Two of these carry a toilet's seat and lid, which makes 6,000 a year. Each stands on a flat deck, held by an M6 bolt whose head is 12 mm across. Measured from the bolt's centre on the deck, the axis of a 6 × 30 mm steel pin lies 28 mm back and 26 mm up. The pin must not turn or creep out; the seat's lug turns on one end and the lid's on the other, with 19 mm between the lugs. Both swing through 145 degrees. As the lid opens, its rear edge sweeps under the pin at up to 25 mm radius and ends some 9 mm in front of the pin, close to the deck. The sitter's weight goes through the seat's own feet, so the hinge only guides the two and holds them in place.

The pin has to stand behind its own foot, because the lid's rear edge needs the space beneath it. So the foot ends 11 mm in front of the pin, and a neck leans back from it to a barrel of 7 mm radius.

That overhang is braced by two gussets, 2.5 mm thick, one on each side of the bolt. The 13 mm between them takes the 12 mm head, which clamps 4 mm of foot.

I mould it in nylon (PA6), tough enough for a pressed pin. The body is 18 mm wide at its foot, at least 0.5 mm short of each lug, and is cored from below to keep the walls thin. The pin hole is drilled to 5.9 mm, so the pin grips in both side walls and the lugs turn freely on its ends.

The model, in FreeCAD:

```python
"""Seat hinge. Origin under the pin, on the deck."""

import math
import FreeCAD as App
import Part
from FreeCAD import Vector

DECK_Z = 710
TIGHT = 0.1  # a steel pin pressed into plastic
HINGE_Y = 401
HINGE_Z = 736
HINGE_W = 18
HINGE_R = 7
HINGE_PIN = 6
BOLT_Y = 373
GUSSET_H, GUSSET_T = 16, 2.5
HINGE_BACK = [(-11, 0), (-10.8, 3.5), (HINGE_R + 0.2, GUSSET_H + 1)]  # the lid's rear edge swings in under the pin

drilled = True

high, reach = HINGE_Z - DECK_Z, HINGE_Y - BOLT_Y


def tapered_block(width, depth, height, taper):
    """Block standing on the deck, centred on the origin, narrowing upwards by taper degrees a side."""
    x, y = width / 2, depth / 2
    inset = height * math.tan(math.radians(taper))
    block = Part.makeWedge(-x, 0, -y, -y + inset, -x + inset, x, height, y, y - inset, x - inset)
    block.rotate(Vector(0, 0, 0), Vector(1, 0, 0), 90)
    return block


def rectangle(width, depth, center):
    x, y = width / 2, depth / 2
    corners = [(-x, -y), (x, -y), (x, y), (-x, y), (-x, -y)]
    return Part.makePolygon([center + Vector(cx, cy, 0) for cx, cy in corners])


outline = [
    (-HINGE_R, high),
    (-HINGE_R - 0.2, GUSSET_H),
    (-reach - 8.9, 4.5),
    (-reach - 9, 0),
    *HINGE_BACK,
    (HINGE_R, high),
]
x0 = -HINGE_W / 2
sides = Part.makePolygon([Vector(x0, y, z) for y, z in outline])
crown = Part.Arc(Vector(x0, HINGE_R, high), Vector(x0, 0, high + HINGE_R), Vector(x0, -HINGE_R, high))
profile = Part.Wire(sides.Edges + [crown.toShape()])
body = Part.Face(profile).extrude(Vector(HINGE_W, 0, 0))
body = body.common(tapered_block(HINGE_W, 100, 40, 0.6))
body = body.cut(tapered_block(HINGE_W - 7, 2 * HINGE_R - 5, high + 3.5, 1))

# the bolt's head lies between two gussets
pocket_w = HINGE_W - 2 * GUSSET_T
draft = GUSSET_H * math.tan(math.radians(0.6))
pocket_y = -HINGE_R - 0.5 - 20
pocket = Part.makeLoft(
    [
        rectangle(pocket_w, 40, Vector(0, pocket_y, 4)),
        rectangle(pocket_w + 2 * draft, 40 + 2 * draft, Vector(0, pocket_y, 4 + GUSSET_H)),
    ],
    True,
)
(y0, z0), (y1, z1) = HINGE_BACK[1:]
above_back = Part.makeBox(100, 100, 60, Vector(-50, -50, 3))
slope = math.degrees(math.atan2(z1 - z0, y1 - y0))
above_back.Placement = App.Placement(Vector(0, y0, z0), App.Rotation(Vector(1, 0, 0), slope)).multiply(
    above_back.Placement
)
body = body.cut(pocket.common(above_back))

body = body.cut(Part.makeCylinder(6.6 / 2, 6, Vector(0, -reach, 0)))
if drilled:
    body = body.cut(
        Part.makeCylinder((HINGE_PIN - TIGHT) / 2, 24, Vector(-12, 0, high), Vector(1, 0, 0))
    )

result = body.removeSplitter()
Part.show(result)
```
